Please design the hollow shaft that carries one wheel of a small robot. Yearly need: 20.

All positions run from the outer face of the outboard bearing. Two bearings of 25 mm bore, 7 mm wide and 28.8 mm over the inner ring, and the belt pulleys between and beside them form a stack that reaches 61 mm inboard. The shaft must hold this stack together and turn the pulleys, which have a 5.8 mm wide key in their bores that reaches 1.8 mm into the shaft. A wheel flange with a 27 mm bore, 9 mm thick, begins 14 mm outboard. Four radial M3 screws hold it, and the wheel has to come off without disturbing the bearings. The hub behind the flange has a 27.2 mm bore and should be centred too.

A cord collector, 17.4 mm in diameter, slides inside the shaft and turns with it.

The drive peaks at 3.6 N m. The wheel carries 20 N, up to 148 mm outboard of the datum.

The collector sets the bore: 18 mm, with chamfered mouths, for a 17.4 mm part. Stress hardly matters. The wheel's load gives 20 × 148 = 2,960 N mm, which is 2.6 MPa in a 25/18 mm section. Turned 6061-T6, anodised, is enough.

The outboard bearing rests against a shoulder that starts at 28 mm diameter, so it touches only the inner ring, and then grows to 30 mm. At the other end a groove for a standard 25 mm circlip closes the stack with 0.3 mm of float: 0.2 mm between stack and groove, and 0.1 mm that the 1.2 mm ring has in its 1.3 mm groove. Everything slides on from that end.

One keyway, 6 mm wide and 2 mm deep, serves all pulleys and leaves 1.5 mm of wall. Outboard, a 26.95 mm seat carries the flange and goes 3 mm further to centre the hub. Four radial M3 threads pass through its 4.5 mm wall, so the wheel comes off while circlip and bearings stay put. Bearing seat, shoulder, groove and bore are turned in one chucking.

The model, in CadQuery:

```python
"""Wheel shaft. z runs outboard from its inboard end; the outer face of the outboard bearing, the brief's datum, is at z = 64."""

import cadquery as cq

TRACK = 334
SPOKES = 8
STATIONS = 2 * SPOKES
STEP = 360 / STATIONS
HUB_W = 42
HUB_BORE = 27
BEARING = (25, 37, 7, 28.8)
HOUSING_X = 74
HOUSING_L = 40
NECK_L = 12
PLATE_T = 9
PLATE_X = HOUSING_X + HOUSING_L
SHAFT_X, SHAFT_D, SHAFT_BORE, SHAFT_NECK_D, SHAFT_STEP_D, SHAFT_STEP_L = 59, BEARING[0], 18, 30, 28, 1
KEY_W, KEY_DEPTH, END_FLOAT = 6, 2, 0.2
FLANGE_T = 9
SPIGOT_D = HUB_BORE - 0.05
SPIGOT_L = 3
SHAFT_CHAMFER = 0.5
BORE_CHAMFER = 1
FLANGE_SCREW_TURNS = [3 * STEP + 90 * k for k in range(4)]
HUB_X = TRACK / 2 - HUB_W / 2
SHAFT_SHOULDER = PLATE_X + PLATE_T - SHAFT_X
KEYWAY_L = SHAFT_SHOULDER - BEARING[2]
SHAFT_FLANGE = HUB_X - FLANGE_T - SHAFT_X
SHAFT_L = HUB_X + SPIGOT_L - SHAFT_X
GROOVE_D = 23.9
GROOVE_W = 1.3
GROOVE_END = HOUSING_X - NECK_L - END_FLOAT - SHAFT_X

seat, step, neck, spigot, bore = SHAFT_D / 2, SHAFT_STEP_D / 2, SHAFT_NECK_D / 2, SPIGOT_D / 2, SHAFT_BORE / 2
step_end, edge, mouth = SHAFT_SHOULDER + SHAFT_STEP_L, SHAFT_CHAMFER, BORE_CHAMFER

shaft = (
    cq.Workplane("XZ")
    .polyline([
        (bore + mouth, 0), (seat - edge, 0), (seat, edge), (seat, GROOVE_END - GROOVE_W), (GROOVE_D / 2, GROOVE_END - GROOVE_W),
        (GROOVE_D / 2, GROOVE_END), (seat, GROOVE_END), (seat, SHAFT_SHOULDER), (step, SHAFT_SHOULDER), (step, step_end), (neck, step_end),
        (neck, SHAFT_FLANGE), (spigot, SHAFT_FLANGE), (spigot, SHAFT_L - edge), (spigot - edge, SHAFT_L), (bore + mouth, SHAFT_L),
        (bore, SHAFT_L - mouth), (bore, mouth),
    ])
    .close()
    .revolve(360, (0, 0, 0), (0, 1, 0))
)

keyway = (
    cq.Workplane("YZ")
    .workplane(offset=seat - KEY_DEPTH)
    .slot2D(2 * KEYWAY_L + KEY_W, KEY_W, 90)
    .extrude(2 * KEY_DEPTH)
)
shaft = shaft.cut(keyway)

screw_hole = cq.Workplane("YZ", origin=(0, 0, SHAFT_FLANGE + FLANGE_T / 2)).circle(3 / 2).extrude(SPIGOT_D)  # M3
for turn in FLANGE_SCREW_TURNS:
    shaft = shaft.cut(screw_hole.rotate((0, 0, 0), (0, 0, 1), turn))

result = shaft
```
